A tray carries 100 slim glass vials under a row of filling needles. This is its uppermost plate, which keeps the vials upright about two thirds of the way up.

- Vials: 12 mm outside, 10 mm mouth, 118 mm tall, put in and taken out by hand.
- Lower plates hold them on a grid centred on the tray: ten rows 22 mm apart along the belt, ten vials 20 mm apart in each row. Their pockets are 12.5 mm, and the lowest plate's underside is 13 mm above the vials' feet.
- It closes a box of 5 mm acrylic walls, 232 mm long and 222 mm wide outside, and is joined to their top edges. Its top face is then 80 mm above the vials' feet.
- Needles of 6 mm enter the mouths, so the vials may shift only a little.
- The operator should see liquid levels through the tray.
- Alcohol and perfume spills.
- 60 a year.

Seeing the levels and joining to acrylic walls both point to clear acrylic. One 5 mm sheet, 232 x 222 mm, covers the walls' outer edges and can be cemented to them.

The pockets are 12.5 mm. That gives a vial 0.25 mm of play each side, and it still drops in by hand. The mouth is 38 mm above this plate, so a vial that leans between here and the lowest plate, 67 mm from edge to edge, shifts there by 0.25 + 38 x 0.5 / 67 = 0.53 mm. That is still small against the 2 mm between needle and mouth. Between pockets, 7.5 mm of sheet remains across the tray and 9.5 mm along it.

Laser cutting makes the outline and all 100 holes in one pass, so the grid is as true as the machine and needs no jig. The pockets stay plain, because a hand guides each vial in here.

Laser-cut edges hold stress, and alcohol would craze them. The sheet is therefore annealed before cementing, and the finished tray again afterwards.

CAD program (CadQuery, mm):

```python
"""Top deck."""

import cadquery as cq

HEADS = 10
NEEDLE_PITCH = 20
TRAY_L = 232
TRAY_W = 222
TRAY_T = 5
ROWS = 10
ROW_PITCH = 22
POCKET_D = 12.5

plate = (
    cq.Workplane("XY")
    .box(TRAY_L, TRAY_W, TRAY_T, centered=(True, True, False))
    .faces(">Z")
    .workplane(origin=(0, 0, TRAY_T))
    .rarray(ROW_PITCH, NEEDLE_PITCH, ROWS, HEADS)
    .hole(POCKET_D)
)

result = plate
```
